A sloping touchscreen in a hotel lobby needs a seal between the display and its rear housing, to keep spilt drinks out of the electronics.

Measured from the screen's centre, the display has a flat steel flange of 535 x 325 mm with 10 mm corner radii. The display's case begins 19.5 mm inside the flange's edge at the sides and 16 mm inside it at top and bottom. The housing's rim is 2.5 mm wide and follows the flange's outline. Screws pull the two together until 2 mm is left between flange and rim. Play and heat can shift the housing's rim up to 1 mm sideways, and the formed rim isn't perfectly flat. The seal has to stay on the display when the housing comes off for service. We build 120 screens a year.

With only a 2 mm gap and a rim that isn't flat, the seal must be soft enough for light screws to close it. I use closed-cell foam, 3 mm thick, so it is squeezed by 1 mm and can follow the rim's waves.

The outside matches the flange: 535 x 325 mm with 10 mm corners. The frame is 8 mm wide all round. That keeps at least 1.5 mm of the 2.5 mm rim on the foam even when it sits 1 mm off, leaves plenty of surface to stick to the flange, and still ends 8 mm short of the case at the narrowest place. The inner corners come out at 2 mm radius.

It is cut flat by laser as one closed ring. A strip laid round the edge would leave a joint for water to find.

The model, in CadQuery:

```python
"""Screen gasket. Soft closed-cell foam, stuck under the display's steel flange. The edge screws and the VESA screws squeeze it on the housing's rim, so no bond is under load"""

import cadquery as cq

SCREEN_W = 535
SCREEN_L = 325
SCREEN_R = 10
GASKET_W = 8
GASKET_T = 3

opening = (
    cq.Workplane("XY")
    .rect(SCREEN_W - 2 * GASKET_W, SCREEN_L - 2 * GASKET_W)
    .extrude(GASKET_T)
    .edges("|Z")
    .fillet(SCREEN_R - GASKET_W)
)

result = (
    cq.Workplane("XY")
    .rect(SCREEN_W, SCREEN_L)
    .extrude(GASKET_T)
    .edges("|Z")
    .fillet(SCREEN_R)
    .cut(opening)
)
```
